Design the hand grip for a gas cylinder trolley; 4,000 are needed a year.

- It goes on the end of a steel tube, 32 mm outside and straight for 162 mm before a bend. The tube's cut end must be covered.
- The tube points back at the user, so a hard pull of 300 N runs along the grip and tries to draw both hand and grip off the end.
- When wheeling, the palm also presses down on it.
- Bare or gloved hands, wet or greasy.
- Sun, rain and frost.
- It must stay on without tools or fasteners, and go on by hand pressure at the end of assembly.

Rubber can hold itself on by stretch. EPDM would stand sun and frost, but grease from hands and gloves swells and softens it, so the grip is moulded in chloroprene of about 55 Shore A, which stands all three. The bore is 29.5 mm, stretched 8% over the tube for 150 mm. With a modulus of about 3 MPa the wall presses with some 0.055 MPa, or 800 N in all. At a friction of 0.5 that holds about 400 N dry; wet hold needs a test.

The body is 38 mm across, about 40 mm once stretched. Both ends flare to 42 mm, and the longer knob at the closed end helps to keep the hand on. It rises only 2 mm, on a 14° slope, so it can't stop a greasy hand by itself: the hand's hold at 300 N needs a test too. A 5 mm end wall covers the tube's edge, and a 2 mm chamfer at the mouth, with soapy water, helps it on.

Above and below, eleven 1 mm grooves run across the pull; fine flutes mark the flanks. The grip is moulded in one piece, in a mould that parts along the flanks, with a core pin that draws out of the mouth.

The model, in FreeCAD:

```python
"""Grip, moulded in chloroprene of about 55 Shore A. The mouth is at z = 0. Both ends flare; finger ribs above and below (at +y and -y), fine flutes on the flanks."""

import math

import FreeCAD as App
import Part
from FreeCAD import Vector

GRIP_L, GRIP_D, GRIP_FLARE, GRIP_BORE, GRIP_END = 155, 38, 42, 29.5, 5  # the bore is stretched 8% over the tube
GRIP_CUFF, GRIP_KNOB, GRIP_TAPER, GRIP_LEAD = 6, 11, 8, 2
GRIP_RIBS, GRIP_PITCH, GRIP_GROOVE, PANEL_ANGLE, PANEL_DEPTH = 11, 9, 1, 100, 0.3
FLUTES, FLUTE_STEP, FLUTE_R, FLUTE_DEPTH = 4, 16, 1, 0.4

O, Z = Vector(0, 0, 0), Vector(0, 0, 1)


def revolved(points, angle):
    """Revolve a closed outline of (radius, z) points about the z axis."""
    wire = Part.makePolygon([Vector(x, 0, z) for x, z in points + points[:1]])
    return Part.Face(wire).revolve(O, Z, angle)


def circles(shape, radius, z_min, z_max):
    """Circular edges of the given radius between two heights."""
    return [e for e in shape.Edges
            if isinstance(e.Curve, Part.Circle)
            and abs(e.Curve.Radius - radius) < 1e-4
            and z_min - 1e-4 < e.Curve.Center.z < z_max + 1e-4]


r, flare = GRIP_D / 2, GRIP_FLARE / 2

slope = math.tan(math.radians(60))
half_floor = GRIP_PITCH / 4 - 2 * GRIP_GROOVE / slope
half_top = GRIP_PITCH / 4 - (GRIP_GROOVE + PANEL_DEPTH) / slope
panel_l = (GRIP_RIBS + 0.5) * GRIP_PITCH
z0, z1 = (GRIP_L - panel_l) / 2, (GRIP_L + panel_l) / 2
panel = [(r + GRIP_GROOVE, z1), (r + GRIP_GROOVE, z0), (r - PANEL_DEPTH, z0)]  # the ribs lie in a sunk panel
for i in range(GRIP_RIBS):
    z = GRIP_L / 2 + (i - (GRIP_RIBS - 1) / 2) * GRIP_PITCH
    panel += [(r - PANEL_DEPTH, z - half_top), (r - GRIP_GROOVE, z - half_floor),
              (r - GRIP_GROOVE, z + half_floor), (r - PANEL_DEPTH, z + half_top)]
panel.append((r - PANEL_DEPTH, z1))
grooves = revolved(panel, PANEL_ANGLE).rotated(O, Z, 90 - PANEL_ANGLE / 2)

flute_l = GRIP_RIBS * GRIP_PITCH
flute = Part.makeCylinder(FLUTE_R, flute_l, Vector(r + FLUTE_R - FLUTE_DEPTH, 0, (GRIP_L - flute_l) / 2))
flutes = Part.makeCompound(
    [flute.rotated(O, Z, (i - (FLUTES - 1) / 2) * FLUTE_STEP) for i in range(FLUTES)]
)

section = [(0, 0), (flare, 0), (flare, GRIP_CUFF), (r, GRIP_CUFF + GRIP_TAPER), (r, GRIP_L - GRIP_KNOB - GRIP_TAPER),
           (flare, GRIP_L - GRIP_KNOB), (flare, GRIP_L), (0, GRIP_L)]
grip = revolved(section, 360)
grip = grip.makeFillet(5, circles(grip, flare, GRIP_CUFF, GRIP_L))
grip = grip.makeFillet(2, circles(grip, flare, 0, 0))
grip = grip.cut(Part.makeCylinder(GRIP_BORE / 2, GRIP_L - GRIP_END))
grip = grip.makeChamfer(GRIP_LEAD, circles(grip, GRIP_BORE / 2, 0, 0))
for cutter in (grooves, flutes):
    grip = grip.cut(cutter).cut(cutter.rotated(O, Z, 180))

result = grip.removeSplitter()
Part.show(result)
```
